A motor's four-way socket hangs on a circuit board that sticks out through the side of the rear housing, and this part must cover its soldered side, shut the opening and pass plugging forces from the board into the housing, so that the board's inner end and its winding wires don't carry them alone. From the housing's rear face (z = 0) and the motor's axis, the 1 mm board lies from z = 4 to 5, with a neck 8 mm wide and a tongue 11.2 mm wide from y = 22.2 to 29.4, and 0.5 mm radii in the corners between them; solder legs reach back to z = 2.6, and the socket, 9.9 mm wide, faces +y on the other side of the board. The opening runs from z = 2 to the stator at z = 9, 10.8 mm wide at the housing's flat side (y = 21) and 13.7 mm at y = 18.5, both at z = 2 and widening by 3° a side toward the stator; just inside it the winding insulator's rim, with its outer face at y = 18.4, fills the height from the stator to the board; an encoder occupies everything behind z = 0, and 20,000 are needed a year.

Hand forces on the plug come both ways, so the shape follows two load paths. Pulled, the board's tongue bears on the hood's end wall, and a wedge on the hood tightens in the opening, which is narrower outside. Pushed, the tongue bears on the two legs beside the neck, and shoulders on the 13.8 mm wide body rest against the housing's flat side.

It is moulded in PA6-GF30, open toward the stator, so it drops over the tongue before the housing goes on. All inner steps face that way and need no slides; the wedge has the opening's 3° of draft and the body 0.5°. Under the board's neck the slot between the legs stays open, 8.4 mm wide and 4 mm high; the insulator's rim, 0.2 mm behind the legs, shuts it from inside.

The walls round the tongue are 1.2 mm, with 0.1 mm of play to the tongue and the housing, so the board's inner end gives by 0.2 to 0.3 mm before the hood takes the load. The legs' inner corners beside the neck have a 0.3 mm chamfer, which gives them the 0.1 mm too: sharp corners would just touch the board's 0.5 mm radii and could catch there. The roof's inside lies at z = 2.2, 0.4 mm clear of the solder legs, and its outside at z = 1.0, clear of the encoder. The end wall stops at z = 4.9: it still catches nearly the full thickness of the board and leaves the plug's way open.

The part in FreeCAD (millimetres):

```python
"""Socket hood."""

import math

import FreeCAD as App
import Part
from FreeCAD import Vector

FRAME = 42.0
REAR_L = 9.0
CORE_DRAFT = 3.0
NOTCH_DEPTH = 7.0
NOTCH_W = 10.8  # at the outside; it widens inward
NOTCH_WEDGE = 30.0
NOTCH_FROM = 14.5
YOKE_AF = 37.0
FLANGE_H = 4.0
BOARD_T = 1.0
NECK_W, TONGUE_W = 8.0, 11.2
TONGUE_FROM, TONGUE_TO = 22.2, 29.4  # from the axis
SOCKET_W = 9.9
HOOD_WALL, HOOD_PLAY, HOOD_DRAFT = 1.2, 0.1, 0.5
HOOD_SUNK = 1.0  # below the rear face
LEG_CHAMFER = 0.3  # clears the 0.5 radii beside the board's neck


def slope(degrees):
    return math.tan(math.radians(degrees))


def polygon(points, z):
    corners = [Vector(x, y, z) for x, y in points]
    return Part.makePolygon(corners + corners[:1])


def notch_outline(play=0.0, grow=0.0, inner=NOTCH_FROM, outer=FRAME / 2 + 1):
    """The hood's wedge, wider inside so that a pull on the plug seats it."""
    narrow = NOTCH_W / 2 - play
    wide = narrow + (FRAME - YOKE_AF) / 2 * slope(NOTCH_WEDGE)
    # Every side moves out by grow, so the wedge's ends slide along y
    slide = grow * slope(NOTCH_WEDGE / 2)
    side = [
        (wide + grow, inner - grow),
        (wide + grow, YOKE_AF / 2 + slide),
        (narrow + grow, FRAME / 2 + slide),
        (narrow + grow, outer + grow),
    ]
    return [*side, *[(-x, y) for x, y in reversed(side)]]


def hood_notch(play=0.0):
    height = NOTCH_DEPTH + 1
    z = REAR_L - NOTCH_DEPTH
    bottom = polygon(notch_outline(play), z)
    top = polygon(notch_outline(play, height * slope(CORE_DRAFT)), z + height)
    return Part.makeLoft([bottom, top], True, True)


HOOD_RIM = REAR_L - HOOD_PLAY
HOOD_FROM = YOKE_AF / 2 + HOOD_PLAY
HOOD_SHOULDER = FRAME / 2 + HOOD_PLAY
HOOD_END = TONGUE_TO + HOOD_PLAY + HOOD_WALL
HOOD_W = TONGUE_W + 2 * (HOOD_PLAY + HOOD_WALL)
BOARD_Z = REAR_L - FLANGE_H  # the board's face toward the stack


def hood_block(width, y_from, y_to, z_from, z_to):
    """Drafted from its size at z_from: it narrows toward the roof."""
    wires = []
    for z in (z_from, z_to):
        grow = (z - z_from) * slope(HOOD_DRAFT)
        x, y0, y1 = width / 2 + grow, y_from - grow, y_to + grow
        wires.append(polygon([(-x, y0), (x, y0), (x, y1), (-x, y1)], z))
    return Part.makeLoft(wires, True, True)


def hood_outside():
    outside = hood_block(HOOD_W, HOOD_FROM, TONGUE_FROM, HOOD_RIM, REAR_L - NOTCH_DEPTH)
    outside = outside.common(hood_notch(play=HOOD_PLAY))
    outside = outside.fuse(hood_block(HOOD_W, HOOD_SHOULDER, HOOD_END, HOOD_RIM, HOOD_SUNK))
    return outside.removeSplitter()


def hood_room():
    ledge, width = BOARD_Z - BOARD_T - HOOD_PLAY, TONGUE_W + 2 * HOOD_PLAY
    # The board's neck and tongue, the plug's way in, and a pocket for the soldered legs
    neck = hood_block(NECK_W + 4 * HOOD_PLAY, HOOD_FROM - 1, TONGUE_FROM, ledge, REAR_L)
    tongue = hood_block(width, TONGUE_FROM - HOOD_PLAY, TONGUE_TO + HOOD_PLAY, ledge, REAR_L)
    way_in = hood_block(width, TONGUE_FROM, HOOD_END + 1, BOARD_Z - HOOD_PLAY, REAR_L)
    pocket = hood_block(SOCKET_W, TONGUE_FROM + HOOD_PLAY, TONGUE_TO, ledge, HOOD_SUNK + HOOD_WALL)
    # Chamfers on the legs' inner corners, cut by a block turned 45 degrees
    reach = LEG_CHAMFER / math.sqrt(2)
    corner = hood_block(4 * reach, -reach, reach, ledge, REAR_L)
    corners = []
    for side in (-1, 1):
        place = App.Placement(
            Vector(side * (NECK_W / 2 + 2 * HOOD_PLAY), TONGUE_FROM - HOOD_PLAY, 0),
            App.Rotation(Vector(0, 0, 1), side * 45),
        )
        corners.append(corner.transformed(place.toMatrix()))
    room = neck
    for shape in [tongue, way_in, pocket, *corners]:
        room = room.fuse(shape).removeSplitter()
    return room


# Covers the solder side and shuts the notch. The tongue lies between its legs and its end wall, so that a push or
# a pull on the plug goes through its shoulders or its wedge into the rear bell
hood = hood_outside().cut(hood_room()).removeSplitter()

result = hood
Part.show(result)
```
